A wafer pod consists of a door and a cover; this is the cover. Datum: the pod's axis and the door's underside.

- The door is 262 x 271.6 mm, corners R35. Its gasket seals upward at z = 20.5. Two lugs at its rear corners, 4 high and 4.8 out, must prevent reversed fitting.
- Eight latch tips, 7 wide, at x = ±56.5 and ±71.5, reach out to y = ±141.7 at front and back. They press down at z = 5.9 with up to 60 N in all.
- Port guides stand at x = ±141.71 and y = ±146.48, corner radius 22.
- At least 20 cm² stays open round the door for air as the cover lifts.
- The cassette reaches x = ±116.5 only at its front flange, y = −99 to −96, and x = ±106 behind it. Its grip reaches z = 240.2; its side ledges lie at z = 223.3 where the roof's fins hold them down, at (±97, −22).
- Screwed on: hoist flange at (±50, ±44, 252), handles at (±113, ±117, 151), retainer inside at (±72, −113, 235.5).
- Carries 50 N. Wafers must be visible.
- 300 a year, and far more as separate pods.

Visible wafers and a large quantity lead to clear polycarbonate, moulded with 2.5 mm walls and 1° of draft.

The skirt measures 282.8 x 292.4 mm, about 0.3 mm clear of the guides on each side. It is two flanges joined by ribs, stiff without thick plastic. Eight windows, 10 mm wide, give each tip 1.5 mm a side; their sills lie at z = 5.9. Four slides form windows and bays.

Inside, the skirt stands about 2.4 mm off the door. Over a 1,007 mm circumference that leaves 24 cm² for air. Above it the wall steps in and forms the gasket's ledge. Notches at two corners only take the door's lugs, so a reversed cover stands on them.

The roof's inside is at 241.5 mm, 1.3 mm above the cassette. Above a shoulder the corners are notched to make room for the handles' posts, and the sides are recessed for fingers. Ribs on the roof join the flange's four bosses, which carry the whole pod under a hoist.

The part in build123d (millimetres):

```python
"""Shell."""

from math import dist, radians, tan
from build123d import *

def slope(angle):
    return tan(radians(angle))


def corners(x, y):
    return [(x, y), (-x, y), (-x, -y), (x, -y)]


def mirrored(half):
    """A closed outline from its half on the side of +u."""
    return [*half, *[(-u, v) for u, v in reversed(half) if u]]


ON = (Align.CENTER, Align.CENTER, Align.MIN)
UNDER = (Align.CENTER, Align.CENTER, Align.MAX)
SIDES = (1, -1)
EDGE_BREAK = 0.5
DRAFT, LEAST_DRAFT = 1, 0.5
WALL, ROOT_R, RIB_ROOT_R, EDGE_R = 2.5, 1, 0.7, 1
DOOR_W, DOOR_L, DOOR_R = 262, 271.6, 35  # within the port door of SEMI E19.4
SKIRT_IN = 2.3
SKIRT_OUT, RIM_OUT, RIM_R, DOME_OUT = 5.2, 10.4, 23, -2.5
SKIRT_H, SHOULDER_Z, ROOF_Z, ROOF_R = 23, 138, 244, 6
LEDGE_Z = SKIRT_H - WALL
NOTCH_X, NOTCH_Y, NOTCH_R, SHOULDER_R = 103, 107.5, 10, 3.5
COVE_R, COVE_RUN_OUT = WALL / 2, 45
RECESS_X, RECESS_Y, RECESS_FLANK = 115, 52, 10
LATCH_X, WINDOW_W, WINDOW_PITCH, SILL_Z, WINDOW_H = 64, 10, 15, 5.9, 8.5
DOOR_LUG_W = 8
DOOR_LUG_OUT = 4.8
DOOR_LUG_H = 4
DOOR_LUG_PLAY = 1.3
DOOR_LUGS = [Location((side * (DOOR_W / 2 - DOOR_R), DOOR_L / 2 - DOOR_R, 0), 90 - side * 45) * Pos(DOOR_R, 0) for side in SIDES]
SKIRT_RIBS, BAY_DEPTH = (-106, -LATCH_X, 0, LATCH_X, 106), 20
GUSSET_X, GUSSET_W, GUSSET_H, GUSSET_FOOT, GUSSET_HEAD = 60.5, 4, 16, 6, 2.5
RIB_T = 1.6
LEGS, LEG_D, LEG_Z = corners(50, 44), 12, 252
HANGER_X, HANGER_Y, HANGER_Z, HANGER_TOP = 72, 113, 235.5, 248
TAG_BOSS_Y, TAG_BOSS_D, SPRUE_D, ROOF_RIB_Z, ROOF_GRID_Z = -70, 11, 4.5, 251, 250.5
HOLD_DOWN, HOLD_DOWN_W, HOLD_DOWN_GAP = (97, -22), 8, 1
KEY_Y, KEY_L = HANGER_Y + 8, 13
POST_X, POST_Y, POST_D, POST_FINS = 113, 117, 9, 14
BIG_PILOT = 3
PILOT_L = 8
HANDLE_Z = 151
CASSETTE_Z = 20.7  # SEMI E19.4
CASSETTE_H = 203.2
CASSETTE_T = 3
CASSETTE_FRONT = -99
CASSETTE_PARTING = CASSETTE_FRONT + CASSETTE_T


def level(z):
    return Plane.XY.offset(z)


def hanging(z):
    """The plane at that height, facing down; its y runs the other way."""
    return Plane((0, 0, z), x_dir=(1, 0, 0), z_dir=(0, 0, -1))


def outline(points, mode=Mode.ADD):
    """A polygon that faces up, whichever way round its points run."""
    area = sum(a[0] * b[1] - a[1] * b[0] for a, b in zip(points, [*points[1:], points[0]]))
    return Polygon(*(points if area > 0 else points[::-1]), align=None, mode=mode)


def near(vertices, points):
    return [v for v in vertices if any(dist((v.X, v.Y), p) < 0.01 for p in points)]


def peg(d, z0, z1, draft=LEAST_DRAFT, mode=Mode.ADD):
    """A moulded boss or core pin: d across at z0, narrowing toward z1."""
    radii = [d / 2, d / 2 - abs(z1 - z0) * slope(draft)]
    with Locations((0, 0, min(z0, z1))):
        Cone(*(radii if z1 > z0 else radii[::-1]), abs(z1 - z0), align=ON, mode=mode)


def upright(part):
    return [face for face in part.faces() if abs(face.normal_at().Z) < 1e-6]


def floors_at(part, z):
    return part.faces().filter_by(Plane.XY).filter_by_position(Axis.Z, z - 0.01, z + 0.01)


def floor_at(part, z):
    """The largest level face at that height."""
    return floors_at(part, z).sort_by(SortBy.AREA)[-1]


def roots(*faces):
    """The edges along which ribs and bosses stand on those faces."""
    return [edge for face in faces for wire in face.inner_wires() for edge in wire.edges()]


def door_plan(z, out=0, hollow=None):
    """The door's outline at height z, stepped out by out; with hollow."""
    with BuildSketch(level(z)) as plan:
        RectangleRounded(DOOR_W + 2 * out, DOOR_L + 2 * out, DOOR_R + out)
        if hollow is not None:
            RectangleRounded(DOOR_W + 2 * hollow, DOOR_L + 2 * hollow, DOOR_R + hollow, mode=Mode.SUBTRACT)
    return plan.sketch


def rib(plane, half, thickness):
    """A moulded rib about that plane, from half its outline; it thins away from its root, the first point."""
    root, tip = half[0][1], half[-1][1]
    with BuildPart() as blade:
        with BuildSketch(plane):
            outline(mirrored(half))
        extrude(amount=thickness / 2, both=True)
        draft(upright(blade), level(root), DRAFT if tip > root else -DRAFT)
    return blade.part


def dome(inset):
    """The shell above its skirt, solid: a rounded box, whose upper part has notched corners and a finger recess in each side."""
    foot, shoulder, roof, waist = SKIRT_H - inset, SHOULDER_Z - inset, ROOF_Z - inset, SHOULDER_Z - 2 * SHOULDER_R
    out = DOME_OUT - inset - (waist - foot) * slope(DRAFT)
    x, y = DOOR_W / 2 + out, DOOR_L / 2 + out
    shift = inset * slope(45 / 2)
    hollows = [(RECESS_X - inset, RECESS_Y + shift), (NOTCH_X - inset, NOTCH_Y - inset)]
    ridges = [(x, RECESS_Y + RECESS_FLANK + shift), (x, NOTCH_Y - inset), (NOTCH_X - inset, y)]
    quarter = [hollows[0], ridges[0], ridges[1], hollows[1], ridges[2]]
    with BuildPart() as solid:
        extrude(door_plan(foot, DOME_OUT - inset), shoulder - foot, taper=DRAFT)
        fillet(solid.edges().group_by(Axis.Z)[-1], SHOULDER_R - inset)
        with BuildSketch(level(waist)) as plan:
            outline(mirrored([(u, -v) for u, v in quarter[::-1]] + quarter))
            fillet(near(plan.vertices(), [p for at in ridges for p in corners(*at)]), NOTCH_R - inset)
            fillet(near(plan.vertices(), [p for at in hollows for p in corners(*at)]), NOTCH_R + inset)
        extrude(amount=roof - waist, taper=DRAFT)
        fillet(solid.edges().group_by(Axis.Z)[-1], ROOF_R - inset)
        with BuildPart() as coves:  # they blend the upper walls into the shoulders, and run out at the shoulders' rounded edge
            extrude(plan.sketch, roof - waist, taper=DRAFT)
            extrude(door_plan(shoulder, RIM_OUT), -WALL)
            fillet(roots(floor_at(coves, shoulder)), COVE_R + inset)
            extrude(door_plan(shoulder, out - SHOULDER_R - (shoulder - waist) * slope(DRAFT)), 2 * WALL, taper=COVE_RUN_OUT, mode=Mode.INTERSECT)
    return solid.part


def door_room(height):
    """The inside of the shell's skirt, solid, with a notch for each of the door's lugs."""
    with BuildPart() as room:
        extrude(door_plan(0, SKIRT_IN + LEDGE_Z * slope(DRAFT)), height, taper=DRAFT)
        fillet(room.edges().group_by(Axis.Z)[-1], WALL / 4)
        with BuildSketch(), Locations(*DOOR_LUGS):
            RectangleRounded(2 * (DOOR_LUG_OUT + DOOR_LUG_PLAY + RIB_ROOT_R), DOOR_LUG_W + 2 * DOOR_LUG_PLAY, RIB_ROOT_R)
        extrude(amount=DOOR_LUG_H + DOOR_LUG_PLAY, taper=DRAFT)
    return room.part


def shell_skirt():
    """The skirt, solid: two flanges with ribbed bays between them; it fits the guides of SEMI E19.4."""
    with BuildPart() as skirt:
        with BuildSketch():
            RectangleRounded(DOOR_W + 2 * RIM_OUT, DOOR_L + 2 * RIM_OUT, RIM_R)
        extrude(amount=SKIRT_H)
        fillet(skirt.edges().group_by(Axis.Z)[-1], EDGE_R)
        with BuildSketch(*[Plane.YZ.rotated((0, 0, turn)).offset(-size / 2 - RIM_OUT) for turn, size in zip((0, 90, 180, 270), 2 * (DOOR_W, DOOR_L))]) as bays:
            with Locations((0, SKIRT_H / 2)):
                Rectangle(DOOR_L + 3 * RIM_OUT, SKIRT_H - 2 * WALL)
                with Locations(*[(u, 0) for u in SKIRT_RIBS]):
                    Rectangle(WALL, SKIRT_H, mode=Mode.SUBTRACT)
            fillet(bays.vertices(), ROOT_R)
        extrude(amount=BAY_DEPTH, taper=DRAFT, mode=Mode.SUBTRACT)
        extrude(door_plan(WALL / 2, SKIRT_OUT), SKIRT_H - WALL)
        fillet(skirt.edges(Select.NEW), RIB_ROOT_R)
    return skirt.part


def shell_roof():
    """The skin of the roof, with the ribs and bosses that stand on it."""
    leg_x, leg_y = LEGS[0]
    skin = (2 * HANGER_X + LEG_D + WALL, 2 * HANGER_Y + LEG_D + WALL)
    with BuildPart() as roof:
        with BuildSketch(level(ROOF_Z)):
            with GridLocations(0, 2 * leg_y, 1, 2):
                Rectangle(2 * HANGER_X, RIB_T)
            with GridLocations(2 * leg_x, 0, 2, 1):
                Rectangle(RIB_T, 2 * leg_y)
            with Locations((0, (TAG_BOSS_Y - leg_y) / 2)):
                Rectangle(RIB_T, -TAG_BOSS_Y - leg_y)
        extrude(amount=ROOF_GRID_Z - ROOF_Z)
        draft(upright(roof), level(ROOF_Z), DRAFT)
        with GridLocations(2 * HANGER_X, 0, 2, 1):
            add(rib(Plane.YZ, [(HANGER_Y, ROOF_Z), (HANGER_Y, HANGER_TOP - 1), (leg_y, ROOF_RIB_Z)], RIB_T))
        with Locations(*LEGS):
            peg(LEG_D, ROOF_Z, LEG_Z)
            peg(BIG_PILOT, LEG_Z, LEG_Z - PILOT_L, mode=Mode.SUBTRACT)
        with Locations((0, TAG_BOSS_Y)):
            peg(TAG_BOSS_D, ROOF_Z, ROOF_RIB_Z)
            peg(TAG_BOSS_D - 2 * RIB_T, ROOF_RIB_Z, ROOF_Z, mode=Mode.SUBTRACT)
        with Locations(*corners(HANGER_X, HANGER_Y)):
            peg(LEG_D, ROOF_Z, HANGER_TOP)
            peg(LEG_D - 2 * RIB_T, HANGER_TOP, HANGER_Z + PILOT_L + RIB_T, mode=Mode.SUBTRACT)
        with Locations((0, 0, ROOF_Z)):
            Box(*skin, WALL / 2, align=UNDER)
        peg(SPRUE_D, ROOF_Z, LEG_Z, DRAFT)  # the stub of the sprue, under the flange
        fillet([e for e in floors_at(roof, ROOF_Z).edges() if abs(e.center().X) < skin[0] / 2 - 0.01 and abs(e.center().Y) < skin[1] / 2 - 0.01], RIB_ROOT_R)
    return roof.part


def shell_post():
    """A finned post for a handle, on the shoulder of a corner."""
    with BuildPart() as post:
        with BuildSketch(level(SHOULDER_Z - WALL)):
            Rectangle(POST_FINS, RIB_T)
            Rectangle(RIB_T, POST_FINS)
        extrude(amount=HANDLE_Z - SHOULDER_Z + WALL, taper=LEAST_DRAFT)
        peg(POST_D, SHOULDER_Z - WALL, HANDLE_Z)
        fillet(post.edges(Select.NEW).filter_by(Plane.XY, reverse=True), RIB_ROOT_R)
        peg(BIG_PILOT, HANDLE_Z, SHOULDER_Z + EDGE_BREAK, mode=Mode.SUBTRACT)
    return post.part


def shell_room():
    """The room for door and cassette, with eight windows for the latch tips; bosses, keys and fins hang into it from the roof."""
    ceiling = ROOF_Z - WALL
    ledge = CASSETTE_Z + CASSETTE_H - (HOLD_DOWN[1] - CASSETTE_PARTING) * slope(LEAST_DRAFT)
    with BuildPart() as room:
        add(dome(WALL))
        with BuildPart(mode=Mode.SUBTRACT):
            with BuildSketch(hanging(ceiling)):  # a key keeps the retainer's support from turning on its boss
                with Locations((HANGER_X, KEY_Y)):
                    Rectangle(RIB_T, KEY_L)
            extrude(amount=ceiling - HANGER_Z, taper=LEAST_DRAFT)
            with Locations((HANGER_X, -HANGER_Y)):
                peg(POST_D, ceiling, HANGER_Z)
            with BuildSketch(hanging(ceiling)):  # a fin keeps the cassette from jumping out of its cradle
                with Locations((HOLD_DOWN[0], -HOLD_DOWN[1])):
                    Rectangle(HOLD_DOWN_W, WALL)
            extrude(amount=ceiling - ledge - HOLD_DOWN_GAP, taper=DRAFT)
            mirror(about=Plane.YZ)
        fillet(roots(floor_at(room, ceiling)), RIB_ROOT_R)
        with BuildPart():
            add(door_room(LEDGE_Z))
            with Locations(*[(side * LATCH_X, 0, SILL_Z) for side in SIDES]), GridLocations(WINDOW_PITCH, 0, 2, 1):
                Box(WINDOW_W, 2 * DOOR_L, WINDOW_H, align=ON)
            with Locations(*[(side * HANGER_X, -HANGER_Y) for side in SIDES]):
                peg(BIG_PILOT, HANGER_Z, HANGER_Z + PILOT_L)
    return room.part


wall_y = DOOR_L / 2 + DOME_OUT
gussets = rib(Plane.YZ, [(wall_y + GUSSET_FOOT, SKIRT_H), (wall_y + GUSSET_HEAD, SKIRT_H + GUSSET_H)], GUSSET_W)
with BuildPart() as shell:
    add([shell_skirt(), dome(0)])
    fillet(roots(floor_at(shell, SKIRT_H)), ROOT_R)
    with GridLocations(2 * GUSSET_X, 0, 2, 1):
        add(gussets)
    with Locations(*corners(POST_X, POST_Y)):
        add(shell_post())
    add(shell_roof())
    add(shell_room(), mode=Mode.SUBTRACT)

result = shell.part
```
